Please design the block that ties a robot's last two joints together. Datum: where J5 (y) and J6 (z, toward the tool) cross.

It swings ±120° in a 52 mm wide fork; its back must stay within 54 mm of J5. At +y the J5 reducer's 49 mm ring ends at y 22, with six M3 threads on 44 mm; a 15 mm boss in its centre reaches 3.7 mm further in. At -y a 55 x 6 mm bearing has its outer face at y -25.5. Beside it a fixed 4 mm pin, 33 mm from J5 toward -z at mid-swing, reaches y -23 and must stop the swing just past its limits; the drive pushes with 19 N m.

The J6 reducer seats at z 44.5: 47 mm body, eight screws M3 on 57 mm. Its motor, 34 mm square with its corners turned down to 42 mm across, lies from z 29 to -31, plugs toward -y. The load moment is 6.2 N m. Indoors, 1,500 a year.

Almost every surface here is a seat for something, so a casting would be machined all over anyway. The body is milled from 6061-T6 billet in three set-ups and anodised black, with the seats masked.

It is 51 mm wide, 0.5 mm clear of each cheek, and its rounded back reaches 50 mm from J5. A pocket of 36 x 35 mm takes the J6 motor from the tool side, under a 47 mm bore that centres the reducer.

That leaves a 4.4 mm wall toward the J5 ring. The ring's screws go through it from inside, with countersunk heads so that the motor still fits. To reach them, the bearing side is opened 53 mm wide into the pocket, and the motor's plugs come out the same way.

The stop is a curved groove, 6 mm wide and 3 mm deep, in the bearing side. It lets the 4 mm pin run 1 mm past each limit; 19 N m puts 580 N on it.

CAD program (CadQuery, mm):

```python
"""Wrist body."""

import math
import cadquery as cq


def polar(d, angles, at=(0, 0)):
    """Points on a circle of diameter d."""
    return [(at[0] + d / 2 * math.cos(math.radians(a)), at[1] + d / 2 * math.sin(math.radians(a))) for a in angles]


def spaced(count, first=0):
    return tuple(first + 360 * k / count for k in range(count))


FLANGE_FACE = 70
LIMITS = {"J1": (-170, 170), "J2": (-120, 120), "J3": (-125, 155), "J4": (-270, 270), "J5": (-120, 120), "J6": (-360, 360)}
PITCH = {2: 0.4, 2.5: 0.45, 3: 0.5, 4: 0.7, 5: 0.8, 8: 1.25}
CLEAR = {2: 2.4, 2.5: 2.9, 3: 3.4, 4: 4.5, 5: 5.5, 8: 9}  # ISO 273, medium
SINK_M3 = 6.72  # ISO 10642
DRILL_POINT = 140
TAP_RUNOUT = 3  # pitches drilled past a thread
LEAD = 0.5  # lead-in chamfer
SEAT_GRIP = 0.03  # N7, for an idle bearing's outer ring; it lies captive between its shoulder and the pivot's
DOWEL_D = 4
GEAR_5 = dict(hub_d=49, hub_pcd=44, hub_angles=spaced(6, 30))
GEAR_6 = dict(pcd=57, angles=(15, 45, 135, 165, 195, 225, 315, 345), back=13.5, body_d=47, length=25)
J5_HUB_BALL = dict(od=11)
BALL_WALL = 2
J6_ADAPTER_T = 4
PIVOT_5 = dict(od=55, width=6)
STOP_5 = dict(radius=33, d=DOWEL_D, play=2, angle=270)
WRIST_HALF, J5_HUB_Y = 25.5, 22
FLANGE_T = 12
J6_HUB_Z = FLANGE_FACE - FLANGE_T
NECK_END = J6_HUB_Z - GEAR_6["back"]
J6_MOTOR_Z = J6_HUB_Z - GEAR_6["length"] - J6_ADAPTER_T
WRIST_SIDE_VIEW = [(32, NECK_END, 0), (32, 22.5, 10.5), (38, 11, 38), (38, -17, 50), (21, -49, 24), (-21, -49, 24), (-40, -17, 50), (-40, NECK_END, 0)]
NECK_FROM = 22  # the neck starts on a flat ledge
NECK_PLAN = [(18.5, -WRIST_HALF, 0), (31.5, -16, 31), (31.5, 16, 31), (18.5, WRIST_HALF, 0), (-22, WRIST_HALF, 14), (-40, 9, 8), (-40, -9, 8), (-22, -WRIST_HALF, 14)]
INDEX_SCREW = (-35.5, -6)  # J6 is zeroed by a gauge arm that is pinned to the flange and turned against this head
WRIST_LEDGE, WRIST_BRACKET_X = -14, -22.8  # beside the motor, inside the idle bearing: the seat of the cable bracket
WRIST_BRACKET_HOLES = [(WRIST_BRACKET_X, z) for z in (-3, 3)]
SIDES = {"+Y": (0, 1, 0), "-Y": (0, -1, 0)}


def spot(side, level):
    """A plane across the y axis, with its normal pointing out of that side."""
    return cq.Plane(origin=(0, level, 0), xDir=(1, 0, 0), normal=SIDES[side])


def corners_of(outline):
    """For each corner of an outline: where its arc starts, its middle and its end."""
    found = []
    for before, corner, after in zip(outline[-1:] + outline[:-1], outline, outline[1:] + outline[:1]):
        p, r = cq.Vector(*corner[:2]), corner[2]
        a, b = (cq.Vector(*before[:2]) - p).normalized(), (cq.Vector(*after[:2]) - p).normalized()
        half, inward = math.acos(a.dot(b)) / 2, (a + b).normalized()
        reach = r / math.tan(half)
        found.append([v.toTuple()[:2] for v in (p + a * reach, p + inward * (r / math.sin(half) - r), p + b * reach)])
    return found


def rounded(workplane, outline):
    """Draws an outline of corners (u, v, radius)."""
    corners = corners_of(outline)
    last = corners[0][2]
    drawn = workplane.moveTo(*last)
    for start, middle, end in corners[1:] + corners[:1]:
        if math.dist(last, start) > 1e-6:
            drawn = drawn.lineTo(*start)
        if math.dist(start, end) > 1e-6:
            drawn = drawn.threePointArc(middle, end)
        last = end
    return drawn.close()


def lathed(profile):
    """A solid of revolution about z from corners (diameter, z)."""
    return cq.Workplane("XZ").polyline([(d / 2, z) for d, z in profile]).close().revolve(360, (0, 0, 0), (0, 1, 0)).val()


def tap_drill(d):
    return round(d - PITCH[d] + 1e-6, 2)


def bore(d, depth, lead=0):
    """A flat-bottomed bore, down from its mouth."""
    mouth = [(d + 2 * lead, 0), (d, -lead)] if lead else [(d, 0)]
    return lathed([(0, 0), *mouth, (d, -depth), (0, -depth)])


def tapped(d, depth):
    """A threaded hole with its core drilled deeper."""
    core, deep = tap_drill(d), depth + TAP_RUNOUT * PITCH[d]
    tip = core / 2 / math.tan(math.radians(DRILL_POINT / 2))
    return lathed([(0, 0), (d, 0), (d, -depth), (core, -depth), (core, -deep), (0, -deep - tip)])


def machine(part, plane, cutter, points=((0, 0),)):
    """Takes a turned cutter off the part at each point of a plane."""
    return (
        part.copyWorkplane(cq.Workplane(plane))
        .pushPoints(list(points))
        .cutEach(lambda loc: cutter.moved(loc), True, clean=False)
    )


wrist = rounded(cq.Workplane("XZ"), WRIST_SIDE_VIEW).extrude(WRIST_HALF, both=True)
wrist = wrist.cut(cq.Workplane("XY", origin=(0, 0, NECK_FROM)).box(200, 200, 100, centered=(True, True, False)))
wrist = wrist.union(rounded(cq.Workplane("XY", origin=(0, 0, NECK_FROM)), NECK_PLAN).extrude(NECK_END - NECK_FROM))

# J5 hub pilot
wrist = machine(wrist, spot("+Y", WRIST_HALF), bore(GEAR_5["hub_d"], WRIST_HALF - J5_HUB_Y, LEAD))

# bearing seat
wrist = machine(wrist, spot("-Y", -WRIST_HALF), bore(PIVOT_5["od"] - SEAT_GRIP, PIVOT_5["width"], LEAD))

# stop groove
groove_from, groove_to = (STOP_5["angle"] + limit for limit in LIMITS["J5"])
groove_angles = (groove_from, (groove_from + groove_to) / 2, groove_to)
groove_width = STOP_5["d"] + STOP_5["play"]
outer = polar(2 * STOP_5["radius"] + groove_width, groove_angles)
inner = polar(2 * STOP_5["radius"] - groove_width, groove_angles)
groove = (
    cq.Workplane(spot("-Y", 3 - WRIST_HALF))
    .moveTo(*outer[0])
    .threePointArc(outer[1], outer[2])
    .tangentArcPoint(inner[2], relative=False)
    .threePointArc(inner[1], inner[0])
    .tangentArcPoint(outer[0], relative=False)
    .close()
    .extrude(3)
)
wrist = wrist.cut(groove, clean=False)

# seat of the cable bracket
bearing_shoulder = PIVOT_5["width"] - WRIST_HALF
wrist = machine(wrist, spot("-Y", bearing_shoulder), bore(PIVOT_5["od"] - 2, WRIST_LEDGE - bearing_shoulder))

# J5 hub screw holes, with their seats and the ways to them
way, hub_wall = 18 - WRIST_LEDGE, J5_HUB_Y - WRIST_LEDGE
hub_screw = lathed([
    (0, 0), (8.5, 0), (8.5, -way), (SINK_M3, -way),
    (CLEAR[3], -way - (SINK_M3 - CLEAR[3]) / 2), (CLEAR[3], -hub_wall), (0, -hub_wall),
])
wrist = machine(wrist, spot("-Y", WRIST_LEDGE), hub_screw, polar(GEAR_5["hub_pcd"], GEAR_5["hub_angles"]))

# cable bracket threads
wrist = machine(wrist, spot("-Y", WRIST_LEDGE), tapped(2.5, 7.5), WRIST_BRACKET_HOLES)

# room for the J5 input bearing
wrist = machine(wrist, spot("+Y", J5_HUB_Y), bore(J5_HUB_BALL["od"] + 2 * BALL_WALL + 1, 5))

# J6 case pilot
neck_face = cq.Plane.XY(origin=(0, 0, NECK_END))
wrist = machine(wrist, neck_face, bore(GEAR_6["body_d"], NECK_END - J6_MOTOR_Z + 0.3, LEAD))

# room for the motor
motor_room = (
    cq.Workplane("XY", origin=(0, 0, J6_MOTOR_Z - 61.5))
    .rect(2 * 18, 2 * 17.6)
    .extrude(61.5)
    .edges("|Z")
    .fillet(8.2)
)
wrist = wrist.cut(motor_room, clean=False)

# room for the adapter screws
adapter_room = (
    cq.Workplane("XY", origin=(0, 0, J6_MOTOR_Z - 3.2))
    .rect(2 * 23.4, 2 * 5.4)
    .extrude(3.2)
    .edges("|Z")
    .fillet(4.2)
)
wrist = wrist.cut(adapter_room, clean=False)

# flute
wrist = machine(wrist, neck_face, bore(9, NECK_END - 29), [(33.5, 0)])

# J6 case threads
wrist = machine(wrist, neck_face, tapped(3, 10), polar(GEAR_6["pcd"], GEAR_6["angles"]) + [INDEX_SCREW])

result = wrist
```
